Design the gear on the motor that swings a welding robot round its base. It runs in grease and reverses all day; 300 a year are needed. All distances are from the motor's mounting face, along its shaft.

- Shaft: 35 mm, ending at 65 mm, with a shoulder 41 mm across at 4 mm. Its key is 10 mm wide and 8 high, set 5 deep. The end has an M8 thread, and a washer of 44 mm is available.
- Mating wheel: module 2.5, 82 straight teeth, 20° pressure angle, from 44 to 66 mm. Its axis is 135 mm from the motor's.
- Backlash: 0.125 mm in the mesh, shared equally between the gears.
- Torque: 16 N m continuous, 48 N m peak, at up to 3,300 rpm.
- Room: a bore 78 mm across, with its floor at 82 mm.

A 135 mm centre distance at module 2.5 needs 108 teeth in all, so this gear has 26 and measures 70 mm over the tips, inside the 78 mm bore.

The teeth run from 42 to 68 mm, 2 mm past the wheel on each side, so small axial errors don't shorten the contact. A 50 mm sleeve carries them back to the shaft's shoulder. It is smaller than the 58.75 mm root circle, so the hob can run out over it, and it leaves 3.6 mm at the keyway's corners. The gear ends 3 mm beyond the shaft, so the end washer clamps the gear and not the shaft.

At peak the tooth force is 48/0.0325 = 1,480 N, about 80 MPa at the root. Wear from constant reversing matters more, so I choose 16MnCr5: turned, hobbed, broached and case-hardened. Bore and flanks are ground afterwards to remove distortion, with the teeth thinned by 0.0625 mm.

The model, in build123d:

```python
"""Swing pinion."""

import math
from typing import NamedTuple
from build123d import *

WORLD = Location()
LEAD_IN = 0.5
KEYS = {12: (4, 4, 2.5), 19: (6, 6, 3.5), 20: (6, 6, 3.5), 24: (8, 7, 4), 28: (8, 5, 2.5), 35: (10, 8, 5), 50: (8, 5, 2.5)}


class Motor(NamedTuple):
    """A servo motor: its face on z = 0, the shaft toward +z."""
    square: float
    flange: float
    pilot: float
    circle: float
    screw: int
    shaft: int
    shaft_length: float
    stator: float
    brake: float
    encoder: float
    socket: float
    kg: float


LARGE_MOTOR = Motor(176, 18, 114.3, 200, 12, 35, 65, 160, 44, 28, 28, 22)
WRIST_MOTOR = Motor(80, 8, 70, 90, 6, 19, 40, 122, 40, 28, 21, 4)
MOTOR_SHOULDER = 4
SWING_MODULE = 2.5
SWING_PINION = 26
MODULE = 2
PINION = {"Roll": 23, "Tilt": 25, "Spin": 32}
SPUR_BACKLASH = 0.025
SWING_FACE = 22
WHEEL_FACE = 16


def polar(radius, angle, centre=(0, 0)):
    return centre[0] + radius * math.cos(math.radians(angle)), centre[1] + radius * math.sin(math.radians(angle))


SWING_WHEEL_Z = 234
TURRET_DECK = 300
GEARBOX_REAR = -85
MOTOR_PLATE = 20
WHEEL_X = {"Roll": -149, "Tilt": -127, "Spin": -105}  # front faces
WRIST_MOTOR_X = GEARBOX_REAR + MOTOR_PLATE


def aim(frame, way, level, at=(0, 0), spin=0):
    """A place whose z runs along way ("+x" to "-z"), at that level of the axis; at: the other two coordinates."""
    sign = 1 if way[0] == "+" else -1
    origin, x_dir, z_dir = {"x": ((level, *at), (0, 1, 0), (sign, 0, 0)),
                            "y": ((at[0], level, at[1]), (1, 0, 0), (0, sign, 0)),
                            "z": ((*at, level), (1, 0, 0), (0, 0, sign))}[way[1]]
    return frame * Plane(origin, x_dir, z_dir).location * Rot(0, 0, spin)


def point(place, *at):
    return (place * Pos(*at)).position


def heading(place, *way):
    return (point(place, *way) - place.position).normalized()


PINION_END = {"Swing": TURRET_DECK - SWING_WHEEL_Z + 2, **{axis: WRIST_MOTOR_X - x + 1 for axis, x in WHEEL_X.items()}}
ADD = Mode.ADD
CUT = Mode.SUBTRACT


def across(axis, level):
    """The sketch plane across an axis: it takes (y, z), (x, z) or (x, y)."""
    return {"x": Plane.YZ.offset(level), "y": Plane.XZ.offset(-level), "z": Plane.XY.offset(level)}[axis]


def outline(points):
    """A polygon; a third number rounds that corner."""
    clockwise = sum(a[0] * b[1] - a[1] * b[0] for a, b in zip(points, [*points[1:], points[0]])) < 0
    with BuildSketch(mode=Mode.PRIVATE) as sketch:
        Polygon(*[p[:2] for p in (points[::-1] if clockwise else points)], align=None)
        for u, v, radius in (p for p in points if len(p) > 2 and p[2]):
            fillet(sketch.vertices().sort_by_distance((u, v, 0))[0], radius)
    return sketch.sketch.face()


def oblong(us, vs, radius=0):
    return [(us[0], vs[0], radius), (us[1], vs[0], radius), (us[1], vs[1], radius), (us[0], vs[1], radius)]


def prism(axis, shape, start, end, draft=0, mode=ADD):
    """Extrudes an outline along an axis; with draft it narrows toward the end."""
    face = across(axis, start) * (shape if isinstance(shape, Face) else outline(shape))
    way = Vector(*((end - start) * (axis == a) for a in "xyz")).normalized()
    return extrude(face if face.normal_at().dot(way) > 0 else -face, abs(end - start), taper=draft, mode=mode)


def block(xs, ys, zs, mode=ADD):
    return prism("z", oblong(xs, ys), *zs, mode=mode)


def turned(profile, axis="z", at=(0, 0), mode=ADD):
    """Revolves a profile of (radius, level) about an axis."""
    place = aim(WORLD, "+" + axis, 0, at)
    return revolve(place * (Plane.XZ * outline(profile)), Axis(place.position, heading(place, 0, 0, 1)), mode=mode)


def stepped(start, outside, inside=(), edge=LEAD_IN):
    """The profile of a turned piece from steps of (diameter, up to level), with its outer corners chamfered."""
    def side(steps, sign):
        points, low = [], start
        for k, (d, high) in enumerate(steps):
            first = d and (k == 0 or sign * (d - steps[k - 1][0]) > 2 * edge + 0.9)
            last = d and (k == len(steps) - 1 or sign * (d - steps[k + 1][0]) > 2 * edge + 0.9)
            points += [(d / 2 - sign * edge, low), (d / 2, low + edge)] if first else [(d / 2, low)]
            points += [(d / 2, high - edge), (d / 2 - sign * edge, high)] if last else [(d / 2, high)]
            low = high
        return points
    return side(outside, 1) + side(inside or [(0, outside[-1][1])], -1)[::-1]


def keyway_top(d):
    _, height, depth = KEYS[d]
    return d / 2 + height - depth + 0.3


def keyway(d, start, end):
    block((0, keyway_top(d)), (-KEYS[d][0] / 2, KEYS[d][0] / 2), (start, end), CUT)


def half_gap(module, teeth, radius, backlash):
    """Half the angle between two involute flanks of 20 degrees, at that radius."""
    pitch, pressure = module * teeth / 2, math.radians(20)
    roll = math.acos(min(1, pitch * math.cos(pressure) / radius))
    return math.degrees((math.pi * module / 2 + backlash) / (2 * pitch) - math.tan(pressure) + pressure + math.tan(roll) - roll)


def tooth_gap(module, teeth, backlash):
    """One gap, about the x axis."""
    pitch = module * teeth / 2
    root, tip = pitch - 1.25 * module, pitch + 1.15 * module
    foot = max(root, pitch * math.cos(math.radians(20)))
    flank = [polar(r, half_gap(module, teeth, r, backlash)) for r in (foot, (3 * foot + 2 * tip) / 5, tip)]
    floor = polar(root, half_gap(module, teeth, foot, backlash))
    with BuildSketch(mode=Mode.PRIVATE) as sketch:
        with BuildLine():
            ThreePointArc(*flank)
            if foot > root:
                Line(floor, flank[0])
            Line(flank[2], (tip + module, 0))
            mirror(about=Plane.XZ)
            Line(floor, (floor[0], -floor[1]))
        make_face()
    return sketch.sketch.face()


def tip_diameter(module, teeth):
    return module * (teeth + 2)


def spur_teeth(module, teeth, start, end):
    gap = prism("z", tooth_gap(module, teeth, SPUR_BACKLASH * module), start, end, mode=Mode.PRIVATE)
    with PolarLocations(0, teeth, 180 / teeth):
        add(gap, mode=CUT)


def pinion_blank(axis):
    module, teeth, face, motor = pinion_sizes(axis)
    end = PINION_END[axis]
    return stepped(MOTOR_SHOULDER, [(motor.shaft + 15, end - face), (tip_diameter(module, teeth), end)], [(motor.shaft, end)])


def pinion_sizes(axis):
    return (SWING_MODULE, SWING_PINION, SWING_FACE + 4, LARGE_MOTOR) if axis == "Swing" else (MODULE, PINION[axis], WHEEL_FACE + 2, WRIST_MOTOR)


axis = "Swing"

module, teeth, face, motor = pinion_sizes(axis)
with BuildPart() as gear:
    turned(pinion_blank(axis))
    spur_teeth(module, teeth, PINION_END[axis] - face, PINION_END[axis])
    keyway(motor.shaft, 0, PINION_END[axis])

result = gear.part
```
